A filling machine's rack holds 144 small tubes. They stand on a shelf, and this part keeps them upright and in place under the nozzles.

- Datum: centre of the rack.
- Tubes: 12 columns 20 apart and 12 rows 18 apart. The body is 12.5 across and 11.5 tall, with an 11 mm neck above it.
- Each tube must stand within 0.5 mm of its place, yet drop in and lift out freely by the neck.
- Nine spacers hold this part 8 mm above the shelf. M3 screws pass through at x 0 and ±132, y 0 and ±108.
- The operator looks through it for spills on the shelf.
- Room: 300 x 250.
- Splashed with watery reagents and wiped.
- 100 a year.

Seeing the shelf calls for a clear sheet, and 144 equal holes suit a laser. So this is a flat blank of 3 mm acrylic, 288 x 236 mm with 6 mm corners, cut in one go with no work afterwards.

The tube holes are 13.0 mm. That gives a 12.5 mm body 0.25 mm all round, within the 0.5 mm allowed and loose enough to drop in. Between the holes 5 mm of sheet is left one way and 7 mm the other.

On its 8 mm spacers the sheet lies 8 to 11 mm above the shelf. It holds each body just below the shoulder at 11.5 mm, where it steadies the tube best, and leaves the whole neck free for the fingers.

Nine 3.4 mm holes take the screws. The middle ones fall between tube places, 5 mm from the nearest hole.

The model, in build123d:

```python
"""Rack top."""

from build123d import *

CLEAR = {3: 3.4, 4: 4.5, 5: 5.5, 6: 6.6}
RACK_W = 288
RACK_L = 236
RACK_R = 6
COLUMNS, ROWS, COLUMN_PITCH, ROW_PITCH = 12, 12, 20, 18
RACK_SHELF_T = 3
POSTS = [(x, y) for x in (-132, 0, 132) for y in (-108, 0, 108)]
TUBE_D = 12.5
t = RACK_SHELF_T
place_d = TUBE_D + 0.5

with BuildPart() as plate:
    with BuildSketch():
        RectangleRounded(RACK_W, RACK_L, RACK_R)
        with Locations(*POSTS):
            Circle(CLEAR[3] / 2, mode=Mode.SUBTRACT)
        if place_d:
            with GridLocations(COLUMN_PITCH, ROW_PITCH, COLUMNS, ROWS):
                Circle(place_d / 2, mode=Mode.SUBTRACT)
    extrude(amount=t)

result = plate.part
```
